Air that has passed over spinning disks falls to the foot of an upright bulkhead, where it has to be gathered and led through an opening of 110 x 26 mm; one such piece hangs on each face, the second turned about the opening's upright axis. From the opening's centre, M4 threads go through the bulkhead 70 mm to each side and 43 mm up. Opening and threads lean together by 8 degrees in the bulkhead's plane, and the piece with them; up, down and aside are meant along the opening's own sides. The disks' rims turn from 49 mm off the bulkhead outward and come down to 58 mm above the centre, and the bulkhead ends about 49 mm below it, but only 36 mm below the opening's middle line at the lower end of a piece 186 mm long. There is no load but the slow air stream, in a clean room, and 200 a year are needed.

Falling air is best caught by a tray that is open upward. It is 186 mm long, 122 mm deep and 62 mm high, with its rim 31 mm above the opening's centre: 27 mm below the disks. The depth lets it reach under disks that begin 49 mm off the bulkhead.

Only the back wall goes higher, to 55 mm, because it lies flat on the bulkhead, clear of the disks, and takes the two screws there. Its window matches the opening.

One blank of 1.5 mm 5052 is laser-cut, and four walls are folded up from the floor with a 1.5 mm inside radius. Each wall stops 0.4 mm short of the next wall's bend, which leaves a slit of 2.7 mm up each corner; at this air pressure the corners need no weld. Window and screw holes are symmetrical, so one piece fits both faces. One end wall has three slots, and the front wall a 4 mm hole.

CAD program (build123d, mm):

```python
"""Air duct. An open tray: its floor at y = -DUCT_HEIGHT / 2, its back wall on z = 0."""

from build123d import *

DUCT_LENGTH = 186
DUCT_HEIGHT = 62
DUCT_DEPTH = 122
DUCT_T, DUCT_RADIUS, DUCT_BACK, DUCT_GAP = 1.5, 1.5, 86, 0.4
DUCT_SCREWS, DUCT_WAY = ((-70, 43), (70, 43)), (110, 26)
DUCT_SLOTS, DUCT_SLOT = (-16, -7, 2), (24, 6, 18)
DUCT_HOLE, DUCT_HOLE_D = (34, -22), 4
CLEAR = {2: 2.4, 3: 3.4, 4: 4.5, 5: 5.5, 6: 6.6, 8: 9, 10: 11, 12: 13.5}
DOWN = (Align.CENTER, Align.CENTER, Align.MAX)


def rounded(corners):
    """A face from corners (x, y, radius)."""
    with BuildSketch() as sketch:
        with BuildLine():
            Polyline(*(c[:2] for c in corners), close=True)
        make_face()
        for x, y, radius in corners:
            if radius:
                fillet(sketch.vertices().sort_by_distance((x, y, 0))[0], radius)
    return sketch.sketch if sketch.face().normal_at().Z > 0 else Sketch([-sketch.face()])


def holes(points, diameter, top, depth, on=Plane.XY):
    with Locations(on), Locations(*((x, y, top) for x, y in points)):
        Cylinder(diameter / 2, depth, align=DOWN, mode=Mode.SUBTRACT)


def slab(sketch, bottom, thickness, mode=Mode.ADD):
    extrude(Pos(0, 0, bottom) * sketch, thickness, dir=(0, 0, 1), mode=mode)


def window(size, at=(0, 0), radius=8):
    with BuildSketch() as sketch:
        with Locations(at):
            RectangleRounded(*size[:2], radius)
    return sketch.sketch


t, r, low = DUCT_T, DUCT_RADIUS, -DUCT_HEIGHT / 2
half, top, back, inset = DUCT_LENGTH / 2, DUCT_HEIGHT / 2, low + DUCT_BACK, t + r + DUCT_GAP
with BuildPart() as part:
    across = rounded([(back, 0, 0), (low, 0, r + t), (low, DUCT_DEPTH, r + t), (top, DUCT_DEPTH, 0), (top, DUCT_DEPTH - t, 0), (low + t, DUCT_DEPTH - t, r), (low + t, t, r), (back, t, 0)])
    extrude(Plane.YZ * across, half - inset, both=True)
    along = rounded([(-half, top, 0), (-half, low, r + t), (half, low, r + t), (half, top, 0), (half - t, top, 0), (half - t, low + t, r), (t - half, low + t, r), (t - half, top, 0)])
    slab(along, inset, DUCT_DEPTH - 2 * inset)
    extrude(window(DUCT_WAY), t, mode=Mode.SUBTRACT)
    holes(DUCT_SCREWS, CLEAR[4], t, t)
    holes([DUCT_HOLE], DUCT_HOLE_D, DUCT_DEPTH, t)
    with BuildSketch(Plane.YZ.offset(half)):
        with Locations(*((y, DUCT_SLOT[2]) for y in DUCT_SLOTS)):
            SlotOverall(*DUCT_SLOT[:2], rotation=90)
    extrude(amount=-t, mode=Mode.SUBTRACT)

result = part.part
```
